A block slides along a Ø16 ground shaft, is locked there by hand, and then anchors the nut of a fine-feed spindle that pushes a table with up to 40 N. Measured from the shaft's axis and the table's middle plane: the hand screw is M6, comes level from the front 3 mm to the left, and presses on the shaft; the nut's bracket has a foot 16 mm wide, centred 33 mm in front, with its underside 4 mm below the axis and its left edge 17.5 mm to the right, held by two M3 screws 22.5 mm to the right and 3.5 mm to each side of the foot's middle; the spindle runs 20 mm above the axis. Bearing housings come as near as 30 mm on the left and 37 mm on the right, an arm passes 14 mm above and dips to 12 mm more than 22 mm in front, and the deck lies 29 mm below. Yearly need: 40.

Free, the block must slide without jamming; locked, it must hold 40 N.

- **Sliding:** the spindle pushes 39 mm off the shaft's axis. At friction 0.15 a bore longer than 2 × 0.15 × 39 = 12 mm doesn't jam. The block is 53 mm long, well beyond that and still clear of both housings.
- **Holding:** the screw presses the shaft against the bore, so two faces rub: 40 / (2 × 0.15) = 133 N of thrust. An M6 screw gives that at about 0.16 N·m, within reach of fingers.

It is milled from aluminium 6061-T6 as one outline along the shaft, 32 mm high, and hard anodised. The bore is 16.05 mm and plugged during coating, so that it keeps its size.

The M6 thread is 14 mm long and lies near the shaft; in front of it the hole is opened to 6.6 mm. The block's front part rises 8 mm above the axis, which leaves 8 − 3.3 = 4.7 mm of metal over this hole, and the hole's mouth lies clear below the front bevel. A top only 4 mm above the axis would leave 0.7 mm, and the mouth would cut into the bevel. The arm clears the front part by 12 − 8 = 4 mm. The seat for the nut's bracket is cut from above into the right front corner, with two M3 threads.

The model, in CadQuery:

```python
"""X clamp block."""

import cadquery as cq

PITCH = {2: 0.4, 2.5: 0.45, 3: 0.5, 4: 0.7, 5: 0.8, 6: 1}
CLEAR = {2: 2.4, 2.5: 2.9, 3: 3.4, 4: 4.5, 5: 5.5, 6: 6.6}
SHAFT_D = 16
FRONT_SHAFT_Y = -250
CLAMP_THREAD_END = 22
CLAMP_BORE = SHAFT_D + 0.05
X_BLOCK, X_BLOCK_FRONT = (-26, 27), -40
X_KNOB_X = -3
SPINDLE_Y = -283
NUT_FOOT_X = 17.5
NUT_SEAT = -4  # from the shaft
NUT_SCREWS = [(22.5, SPINDLE_Y + y) for y in (-3.5, 3.5)]


def tap(body, size, depth, plane, points):
    """Blind threads; the core drill goes three pitches deeper."""
    mouths = plane.pushPoints(points)
    threads = mouths.circle(size / 2).extrude(-depth)
    cores = mouths.circle((size - PITCH[size]) / 2).extrude(-(depth + 3 * PITCH[size]), combine=False)
    return body.cut(threads).cut(cores)


length = X_BLOCK[1] - X_BLOCK[0]
clamp = (
    cq.Workplane("YZ", origin=(X_BLOCK[0], 0, 0))
    # the front part's top leaves a 4.7 mm wall over the hand screw's hole
    .polyline([(13, -20), (13, 12), (-10, 12), (-17.5, 8), (X_BLOCK_FRONT + 2, 8), (X_BLOCK_FRONT, 6), (X_BLOCK_FRONT, -14), (X_BLOCK_FRONT + 6, -20)])
    .close()
    .extrude(length)
    .edges(cq.selectors.NearestToPointSelector((sum(X_BLOCK) / 2, -17.5, 8)))
    .fillet(9)
)

bore = cq.Workplane("YZ", origin=(X_BLOCK[0], 0, 0)).circle(CLAMP_BORE / 2).extrude(length)
knob_core = cq.Workplane("XZ", origin=(X_KNOB_X, 0, 0)).circle(6 / 2).extrude(-X_BLOCK_FRONT)
knob_clearance = (
    cq.Workplane("XZ", origin=(X_KNOB_X, -CLAMP_THREAD_END, 0))
    .circle(CLEAR[6] / 2)
    .extrude(-X_BLOCK_FRONT - CLAMP_THREAD_END)
)
clamp = clamp.cut(bore).cut(knob_core).cut(knob_clearance)

# seat of the nut bracket
seat = (
    cq.Workplane("XY", origin=(NUT_FOOT_X, X_BLOCK_FRONT, NUT_SEAT))
    .rect(X_BLOCK[1] - NUT_FOOT_X, -21.4 - X_BLOCK_FRONT, centered=False)
    .extrude(SHAFT_D - NUT_SEAT)
    .edges("|Z").edges("<X").edges(">Y")
    .fillet(3.5)
)
clamp = clamp.cut(seat)
clamp = tap(clamp, 3, 7, cq.Workplane("XY", origin=(0, 0, NUT_SEAT)), [(x, y - FRONT_SHAFT_Y) for x, y in NUT_SCREWS])

result = clamp
```
